The head drum of a bottle conveyor turns in two bearings, one on each side of the conveyor's beam. The driven side fixes the drum endways. This part carries the idle side.

- Datum: the drum's axis, 30 mm beyond the beam's end. The part lies on the beam's side face.
- The bearing is a 6002, 15 x 32 x 9 mm. Its inner face is flush with the beam's side face.
- The journal ends 11 mm out from that face.
- The beam takes M6 screws 42 and 92 mm back from the axis, at 3 mm above it and 35 mm below.
- The belt's top runs 27 mm above the axis, and bottles pass over it. The beam's underside is 51 mm below.
- The drive's peak pull on the belt is 385 N, about half of it at this end, plus belt tension.
- The beam's width varies a little, and the bearing must not be squeezed endways.
- 60 a year.

This side must hold the drum in line but leave it free endways. The seat is therefore bored to 32.02 mm, a loose fit, and 10 mm deep for a 9 mm bearing. The spare 1 mm takes up the beam's width and the drum's growth.

The plate is 12 mm of 6061-T6, milled from flat bar. Behind the seat 2 mm of wall remains, with a 27 mm hole. That rim keeps the outer ring in and leaves room for the journal's end.

The outline runs from 104 mm behind the axis to 26 mm ahead of it. Its top edge is 21 mm above the axis, 6 mm below the belt's top, and its lower edge stays 4 mm above the beam's underside. Four M6 screws in 6.6 mm holes hold it. Belt pull runs along the plate toward the beam, so it hardly bends the part.

CAD program (FreeCAD, mm):

```python
"""Bearing cheek. The origin is on the drum's axis, in the outer face; the face on the beam, where the seat opens, is at z = 12. x points away from the beam's end, y up."""

import FreeCAD as App
import Part
from FreeCAD import Vector

CLEAR = {3: 3.4, 4: 4.5, 5: 5.5, 6: 6.6, 8: 9, 10: 11, 12: 13.5, 16: 17.5}
LEAD_IN = 0.5
BEAM_SCREW_Z = (-35, 3)
DRUM_BEARING = (15, 32, 9)
DRUM_SHOULDER = 27
HEAD_CHEEK_T = 12
DRUM_FREE_SEAT, DRUM_FLOAT = 32.02, 1  # G7: the idle end's outer ring floats, and takes up the beam's width
HEAD_CHEEK_SCREWS = [(x, z) for x in (-92, -42) for z in BEAM_SCREW_Z]


def holes(d, z, points):
    return [Part.makeCylinder(d / 2, z[1] - z[0], Vector(x, y, z[0])) for x, y in points]


def seat(d, face, depth):
    """A bore with a lead-in at its mouth; it runs down from the face."""
    bore = Part.makeCylinder(d / 2, depth, Vector(0, 0, face - depth))
    lead = Part.makeCone(d / 2, d / 2 + LEAD_IN, LEAD_IN, Vector(0, 0, face - LEAD_IN))
    return [bore, lead]


def head_cheek_features(d, inner_face, depth):
    return (
        holes(DRUM_SHOULDER, (0, HEAD_CHEEK_T), [(0, 0)])
        + seat(d, inner_face, depth)
        + holes(CLEAR[6], (0, HEAD_CHEEK_T), HEAD_CHEEK_SCREWS)
    )


plate = Part.makeBox(26 + 104, 21 + 47, HEAD_CHEEK_T, Vector(-104, -47, 0))
corners = [e for e in plate.Edges if e.BoundBox.ZLength > HEAD_CHEEK_T / 2]
plate = plate.makeFillet(5, corners)
for tool in head_cheek_features(DRUM_FREE_SEAT, HEAD_CHEEK_T, DRUM_BEARING[2] + DRUM_FLOAT):
    plate = plate.cut(tool)

result = plate.removeSplitter()
Part.show(result)
```
